On the right of a laboratory dispenser two 50 mL reagent tubes, 29.3 mm across under 34.5 mm caps, hang beside the chip docks at (139.5, -52) and (145, -15) mm, taken from the machine's middle with x to the right and y to the rear. Their holder is fixed under a flat dock plate with M4 threads at (113, -43.5) and (119, -35.5), but a bracket fills the space below that plate from y = -21 rearwards, out to x = 120. Somebody may lean on either tube with 25 N, the surfaces are wiped with 70 % ethanol, and we build 300 machines a year.

The bracket blocks the straight way in from the rear tube, so both tubes share one band, 38 mm wide, and a single lug joins it beside the front tube. The lug ends at y = -29, 8 mm short of the bracket.

A lean on the rear tube both bends and twists that lug, so I make it 24 mm wide. It also runs 6 mm inwards past the inner screw, where it props against the dock plate. The weakest line runs through both screws, where about 8.5 mm of width is left between and beside the countersinks. Taking the full 33 mm from the nearer screw, 25 × 33 / (8.5 × 5² / 6) gives 23 MPa in 5 mm plate, which is little for 6061-T6.

The 30.5 mm holes let a tube drop in with 0.6 mm a side and leave its cap a 2 mm seat. The part is milled from plate, tumbled to take off sharp edges, and nickel plated for the wiping.

The part in build123d (millimetres):

```python
"""Right wing."""

import math
from build123d import *

WING_T, WING_W, TUBE_HOLE = 5, 38, 30.5  # 50 mL tube, 29.3 under its cap
WING_CENTRE, WING_R, WING_FROM, WING_STEP = (-67, -3), 94, 170, 22.7
RIGHT_TUBES = [(139.5, -52), (145, -15)]
CLEAR = {2: 2.4, 2.5: 2.9, 3: 3.4, 4: 4.5}
FACING = {"+z": Rot(), "-z": Rot(X=180), "+x": Rot(Y=90), "-x": Rot(Y=-90), "+y": Rot(X=-90), "-y": Rot(X=90)}


def at(points, z=0, facing="+z"):
    """Places at plan points and one height, or at points in space, with their z axis facing one way."""
    return [Pos(*(*p, z)[:3]) * FACING[facing] for p in points]


def polar(p, r, angle):
    return p[0] + r * math.cos(math.radians(angle)), p[1] + r * math.sin(math.radians(angle))


def heading(p, q):
    return math.degrees(math.atan2(q[1] - p[1], q[0] - p[0]))


def countersunk():
    """Seat of an M4 countersunk screw."""
    CounterSinkHole(CLEAR[4] / 2, 4.5, counter_sink_angle=90)


def block(xs, ys, radius=0, mode=Mode.ADD):
    """A rectangle between two x and two y."""
    with Locations((sum(xs) / 2, sum(ys) / 2)):
        size = abs(xs[1] - xs[0]), abs(ys[1] - ys[0])
        RectangleRounded(*size, radius, mode=mode) if radius else Rectangle(*size, mode=mode)


def track(points, width, mode=Mode.ADD):
    """A round-ended band through the points."""
    for p, q in zip(points, points[1:]):
        with Locations(Pos((p[0] + q[0]) / 2, (p[1] + q[1]) / 2) * Rot(Z=heading(p, q))):
            SlotCenterToCenter(math.dist(p, q), width, mode=mode)


def blend(sketch, radius):
    """Rounds the inside corners of a sketch, as a cutter leaves them."""
    face = sketch.sketch_local.face()
    fillet([v for v in sketch.vertices() if sum(face.is_inside(polar((v.X, v.Y), 0.05, a + 1)) for a in range(0, 360, 10)) > 19], radius)


LEFT_TUBES = [polar(WING_CENTRE, WING_R, WING_FROM + k * WING_STEP) for k in range(4)]
WING_SCREWS = {-1: [(-108, -45), (-121, -3)], 1: [(113, -43.5), (119, -35.5)]}
side = 1

tubes = LEFT_TUBES if side < 0 else RIGHT_TUBES
with BuildPart() as holder:
    with BuildSketch() as plan:
        if side < 0:
            SlotArc(Edge.make_three_point_arc(tubes[0], tubes[1], tubes[3]), WING_W)
            for p, q in zip(WING_SCREWS[side], (tubes[2], tubes[1])):
                track([p, q], 14)
        else:
            track(tubes, WING_W)
            block((107, tubes[0][0]), (-53, -29), 6)
        blend(plan, 3.2)
    extrude(amount=WING_T)
    with Locations(tubes):
        Hole(TUBE_HOLE / 2)
    with Locations(at(WING_SCREWS[side], 0, "-z")):
        countersunk()

result = holder.part
```
